Four microscope objectives are changed by turning this piece a quarter turn at a time by hand, on a pivot that leans 20° to the left of the upright light axis; each must come upright and return to the same place. Measured from the pivot axis and the turret's lower face, the objectives' shoulders, 24 mm wide with RMS threads (20.32 × 0.706 mm, 4.5 mm long), are centred 24 mm out and 11.5 mm up, and two 8 × 16 × 5 mm ball bearings, at 0 to 5 and 6 to 11 mm, are pushed together with 40 N. A 3 mm ball, 35 mm from the axis, presses on the lower face with 3.2 N and has to hold each position, the well round the turret is 96 mm wide, spilled medium and ethanol reach it, and 3,000 are made a year.

The turret is a body of revolution with four threaded seats, so it is turned from C360 brass, which cuts clean fine threads, and then milled. Chrome plating protects it from medium and ethanol.

It is 84 mm across, with a 7 mm high rim for the fingers. Above that a cone falls outward at 20°, parallel to the seats. The seats lean 20° from the pivot, so the working one stands upright and the opposite one leans 40° away from the vessel. Each has a 25 mm spot face for the 24 mm shoulder, and a 17 mm light passage. All four are cut at one place and indexed by the turret's own notches, so errors of the indexing do not add to those of the detent.

The notches are 1.7 mm holes. The ball bears in them at 34.5°, and lets go at 3.2 N × tan 34.5° × 35 mm = 77 N mm plus friction.

A 1 mm web between the bearing seats takes their preload.

The model, in FreeCAD:

```python
"""Turret."""

import FreeCAD as App
import Part
from FreeCAD import Vector
from math import cos, radians, sin

Z = Vector(0, 0, 1)

NOTCH_D = 1.7
RMS = (20.32, 0.706)
TILT = 20
SEAT_R = 24
TURRET_BACK = 11.5
DETENT_R = 35
SEAT_ANGLES = (0, 90, 180, 270)
NOSE_BORE = 17


def polar(r, angle, z):
    return Vector(r * cos(radians(angle)), r * sin(radians(angle)), z)


def rod(at, along, d, length):
    return Part.makeCylinder(d / 2, length, at, along)


# Outside and inside of the turned piece as (r, z), with the edges broken
outside = [(41.7, 0), (42, 0.3), (42, 6.7), (41.718, 7.103), (11, 18.3)]
inside = [
    (8.295, 0), (7.995, 0.3), (7.995, 5),
    (7.3, 5), (7, 5.3), (7, 5.7), (7.3, 6),  # a wave washer loads both bearings against the web
    (7.995, 6), (7.995, 18), (8.295, 18.3),
]
points = [Vector(r, 0, z) for r, z in outside + inside[::-1]]
profile = Part.Face(Part.makePolygon(points + points[:1]))
part = profile.revolve(Vector(0, 0, 0), Z, 360)

drills = []
for a in SEAT_ANGLES:
    seat = polar(SEAT_R, a, TURRET_BACK)
    up = polar(sin(radians(TILT)), a, cos(radians(TILT)))
    down = up * -1
    drills += [
        rod(seat + up * 4, down, 25, 4),
        rod(seat, down, RMS[0], 5.5),
        rod(seat, down, round(RMS[0] - RMS[1], 1), 5.5 + 3 * RMS[1]),
        rod(seat, down, NOSE_BORE, 17),
    ]
drills += [rod(polar(DETENT_R, a, 0), Z, NOTCH_D, 1.5) for a in SEAT_ANGLES]

for drill in drills:
    part = part.cut(drill)

result = part.removeSplitter()
Part.show(result)
```
